The robot's rear hood covers its controls and ends in two raised cheeks with a push handle between them. We need its left wall, as seen from in front of the robot.

Measure back from the hood's front foot, out from the middle, and up from the deck. The front wall leans from 0 back at the deck to 77 back at 454 up. The lid's top runs from there to 336 back, 484 up, and is 2 mm thick; it covers the wall's upper edge. The outside must be at 185 out at the front foot, 210 out at 336 back, and 232 out from 462 back to the tail plate, whose inner face is at 548. A console between the walls has its top at 552 up.

The handle is a 28 mm bar, centred 516 back and 590 up, with an M6 thread in its end. Pushing a dead robot puts about 50 N on each end. Expect drips. 25 a year.

The outside changes direction twice, by about 6° and 10°. Folding one sheet at those two lines avoids two long upright welds that would have to be sealed and dressed. The wall is 2 mm DC01, cut by laser, folded with a 2 mm inner radius, then welded to the deck and its neighbours and painted with them.

The front part ends square under the lid, so the lid covers its edge and sheds water outward. Behind the lid the edge climbs from 484 to 614 mm and runs level to the tail. That makes the cheek, which stands 62 mm above the console and 10 mm above the handle's upper side.

A 6.6 mm hole takes the handle's M6 screw. The push acts along the sheet, and the console's top, welded in 38 mm below the handle's axis, keeps the cheek from bending sideways. The cheek's free edge, where hands reach, is broken by 0.3 mm. Its upper back corner stands 18 mm behind the handle, where a square one could cut a hand or a hip even with its edges broken, so it is rounded to a 10 mm radius.

The part in CadQuery (millimetres):

```python
"""Rear side left.

x runs across from the robot's middle, with this wall at -x; y runs backward from the robot's nose, and z up from the floor.
The hood's front foot is at y = 1350, and the deck's top at z = 316.
"""

import math
import cadquery as cq

CLEAR = {3: 3.4, 4: 4.5, 5: 5.5, 6: 6.6, 8: 9, 10: 11, 12: 13.5}
LENGTH = 1900
SKIN = 2
EDGE_BREAK = 0.3  # large sheet's open cut edges are brushed to this chamfer
DECK_Z = 316
REAR_PLAN = ((185, 1350), (210, 1686), (232, 1812))
REAR_BROW, SHOULDER_Z, CHEEK_TOP = (1427, 770), 800, (1745, 930)
CHEEK_R = 10  # the cheek's upper back corner, where hands and hips come
HANDLE_Y = 1866
HANDLE_Z = 906
TOWER_X = REAR_PLAN[2][0]
INSIDE_TAIL = LENGTH - SKIN

# each flank's angle from straight aft, in plan
LEANS = [math.atan2(b[0] - a[0], b[1] - a[1]) for a, b in zip(REAR_PLAN, (*REAR_PLAN[1:], (TOWER_X, LENGTH)))]


def flank(i, outline):
    """A flat of the sheet, cut square, from the (y, z) outline of its outside."""
    (x, y), sin, cos = REAR_PLAN[i], math.sin(LEANS[i]), math.cos(LEANS[i])
    plane = cq.Plane(origin=(x, y, 0), xDir=(sin, cos, 0), normal=(cos, -sin, 0))
    return cq.Workplane(plane).polyline([((p - y) / cos, z) for p, z in outline]).close().extrude(-SKIN)


def bend(i, y, top, sense):
    """The bend that runs on from flank i at y, with an inner radius of SKIN. sense: 1 outward or -1 hollow."""
    sin, cos = math.sin(LEANS[i]), math.cos(LEANS[i])
    x = REAR_PLAN[i][0] + (y - REAR_PLAN[i][1]) * sin / cos
    plane = cq.Plane(origin=(x, y, 0), xDir=(cos, -sin, 0), normal=(-sin, -cos, 0))
    axis = ((-2 * SKIN, 0), (-2 * SKIN, 1)) if sense > 0 else ((SKIN, 1), (SKIN, 0))
    return (
        cq.Workplane(plane)
        .moveTo(-SKIN, DECK_Z)
        .rect(SKIN, top - DECK_Z, centered=False)
        .revolve(math.degrees(abs(LEANS[i + 1] - LEANS[i])), *axis)
    )


# where the flats end at the two bends
hollow = SKIN * math.tan((LEANS[1] - LEANS[0]) / 2)
outward = 2 * SKIN * math.tan((LEANS[1] - LEANS[2]) / 2)
hollow_start = REAR_PLAN[1][1] - hollow * math.cos(LEANS[0])
hollow_end = REAR_PLAN[1][1] + hollow * math.cos(LEANS[1])
outward_start = REAR_PLAN[2][1] - outward * math.cos(LEANS[1])
outward_end = REAR_PLAN[2][1] + outward

# the front flank stops under the roof's skin
front_slope = (REAR_BROW[0] - REAR_PLAN[0][1]) / (REAR_BROW[1] - DECK_Z)
roof_slope = (SHOULDER_Z - REAR_BROW[1]) / (REAR_PLAN[1][1] - REAR_BROW[0])
roof_drop = SKIN * math.hypot(1, roof_slope)
brow_drop = roof_drop / (1 - front_slope * roof_slope)
brow = (REAR_BROW[0] - brow_drop * front_slope, REAR_BROW[1] - brow_drop)
hollow_top = REAR_BROW[1] + (hollow_start - REAR_BROW[0]) * roof_slope - roof_drop

cheek_slope = (CHEEK_TOP[1] - SHOULDER_Z) / (CHEEK_TOP[0] - REAR_PLAN[1][1])
cheek_foot = SHOULDER_Z + (hollow_end - REAR_PLAN[1][1]) * cheek_slope

side = (
    flank(0, [(REAR_PLAN[0][1], DECK_Z), (hollow_start, DECK_Z), (hollow_start, hollow_top), brow])
    .union(bend(0, hollow_start, hollow_top, -1))
    .union(
        flank(
            1,
            [
                (hollow_end, DECK_Z),
                (outward_start, DECK_Z),
                (outward_start, CHEEK_TOP[1]),
                CHEEK_TOP,
                (hollow_end, cheek_foot),
            ],
        )
    )
    .union(bend(1, outward_start, CHEEK_TOP[1], 1))
    .union(
        flank(
            2,
            [
                (outward_end, DECK_Z),
                (INSIDE_TAIL, DECK_Z),
                (INSIDE_TAIL, CHEEK_TOP[1]),
                (outward_end, CHEEK_TOP[1]),
            ],
        )
    )
)
side = side.edges("|X").edges(">Y").edges(">Z").fillet(CHEEK_R)


def is_open_edge(e):
    """The cheek, and the back and front edges, without the short edges across the sheet."""
    p = e.Center()
    return abs(e.Length() - SKIN) > 1e-3 and (p.z > SHOULDER_Z + 2 * SKIN or p.y > HANDLE_Y or p.y < REAR_BROW[0])


side = side.edges().filter(is_open_edge).chamfer(EDGE_BREAK)
side = side.cut(
    cq.Workplane("YZ", origin=(TOWER_X, HANDLE_Y, HANDLE_Z)).circle(CLEAR[6] / 2).extrude(-SKIN)
)

result = side.mirror("YZ")
```
